One part carries the parts feeder, a camera and a vibrating chute's drive on a robot's base. Positions (x right, y back) are from the middle of the base's front, in mm.

- Bears on bars at y 0–15, 150–180 and 370–400, and at the left on a side tube, x −177.5 to −147.5, level with them; M5 threads at (±112, 8), (±112, 165), (±39, 385), true to 0.5.
- Feeder tray, in the middle at y 93: four M3 studs, 4.5 long, at (±51, 17) and (±51, 169). Screw heads under it, 5.7 wide: x ±86, y 18, 36, 150, 168.
- Mirror block: M4 from below at x −151 and −131, y 36.
- Camera: M4 from above at x −116, y 120 and 142.
- Chute drive: 6.2 kg on four M4 rubber buffers of 50 N/mm, at (±17, 302) and (±17, 470), shaking at 110 Hz.
- Columns stand at x beyond ±147 from y 250 back.
- 200 a year.

Many threads in one flat plane call for plate: 6 mm aluminium, laser-cut, then tapped and countersunk. M4 gets eight turns in it.

The plan is a T. The front, from x −163 to 120, holds feeder and camera. A tail 96 mm wide runs back between the columns to y 482, under the chute's drive.

The rear buffers overhang the last bar by 70 mm. With about half the weight there, 30 N, the tail sags FL³/3EI = 0.03 mm. Its stiffness is 1,000 N/mm against 100 for the two buffers, so the rubber does the isolating, not the plate.

The M5 holes are 6 mm, to suit a welded base. Eight 8 mm holes take the feeder's screw heads, so its tray lies flat. The mirror's screws are countersunk from below, level with the underside.

CAD program (OpenSCAD, mm):

```openscad
// Deck.

$fn = 96;
eps = 0.01;

SIDES = [-1, 1];
CLEARANCE = 4.5;  // M4, ISO 273 medium
SUNK_HEAD = 2.24;  // ISO 10642: head over thread

DEPTH = 400;
BASE_H = 40;
TUBE_W = 30;
MID_TUBE_Y = 165;
REAR_TUBE_Y = DEPTH - TUBE_W / 2;
DECK_T = 6;
DECK_X = [-163, 120];
DECK_Y = [0.5, 180];
DECK_TAIL = [48, 482];
DECK_SPOTS = concat(
    [for (s = SIDES, y = [8, MID_TUBE_Y]) [s * 112, y]],
    [for (s = SIDES) [s * 39, REAR_TUBE_Y]]
);
FEEDER_AT = [0, 93];
COIL_SPOTS = corners(86, 66);
COIL_SCREW_Y = 9;
COIL_SCREW_SPOTS = [for (p = COIL_SPOTS, s = SIDES) p + [0, s * COIL_SCREW_Y]];
POST_SPOTS = corners(51, 76);
BUFFER_X = 17;
BUFFER_Y = [302, 470];
BUFFER_SPOTS = [for (y = BUFFER_Y, s = SIDES) [s * BUFFER_X, y]];
RING_AT = [-141, 44];
WEDGE_FOOT_SPOTS = [for (s = SIDES) [s * 10, -8]];
CAMERA_PAD_SPOTS = [for (y = [8, 30]) [25, y]];  // beside the camera, so that it comes off from above
LOWER_CAMERA_Y = 112;
DECK_PAD_SPOTS = [for (p = CAMERA_PAD_SPOTS) [RING_AT[0], LOWER_CAMERA_Y] + p];

function corners(x, y) = [for (i = SIDES, j = SIDES) [i * x, j * y]];

// Holes through the deck.
module drilled(spots, d) {
    for (p = spots)
        translate([p[0], p[1], BASE_H - eps])
            cylinder(d = d, h = DECK_T + 2 * eps);
}

// Clearance holes that take up a weldment's error of 0.5.
module roomy(spots, size) {
    drilled(spots, size + 1);
}

// Clearance holes with 90 degree countersinks in the underside.
module countersunk(spots, size, clearance) {
    mouth = SUNK_HEAD * size;
    sunk = (mouth - clearance) / 2;
    drilled(spots, clearance);
    for (p = spots)
        translate([p[0], p[1], BASE_H - eps])
            cylinder(r1 = mouth / 2 + eps, r2 = clearance / 2, h = sunk + eps);
}

module outline() {
    // outer corners 3, inner corners 10
    offset(r = 3) offset(delta = -3)
        offset(r = -10) offset(delta = 10)
            union() {
                translate([DECK_X[0], DECK_Y[0]])
                    square([DECK_X[1] - DECK_X[0], DECK_Y[1] - DECK_Y[0]]);
                translate([-DECK_TAIL[0], DECK_Y[0] + 20])
                    square([2 * DECK_TAIL[0], DECK_TAIL[1] - DECK_Y[0] - 20]);
            }
}

difference() {
    translate([0, 0, BASE_H])
        linear_extrude(height = DECK_T)
            outline();

    roomy(DECK_SPOTS, 5);
    translate(RING_AT)
        countersunk(WEDGE_FOOT_SPOTS, 4, CLEARANCE);
    translate(FEEDER_AT)
        drilled(COIL_SCREW_SPOTS, 8);  // room for the heads of the coils' screws

    // tapped M4 and M3
    drilled(concat(DECK_PAD_SPOTS, BUFFER_SPOTS), 4);
    translate(FEEDER_AT)
        drilled(POST_SPOTS, 3);
}
```
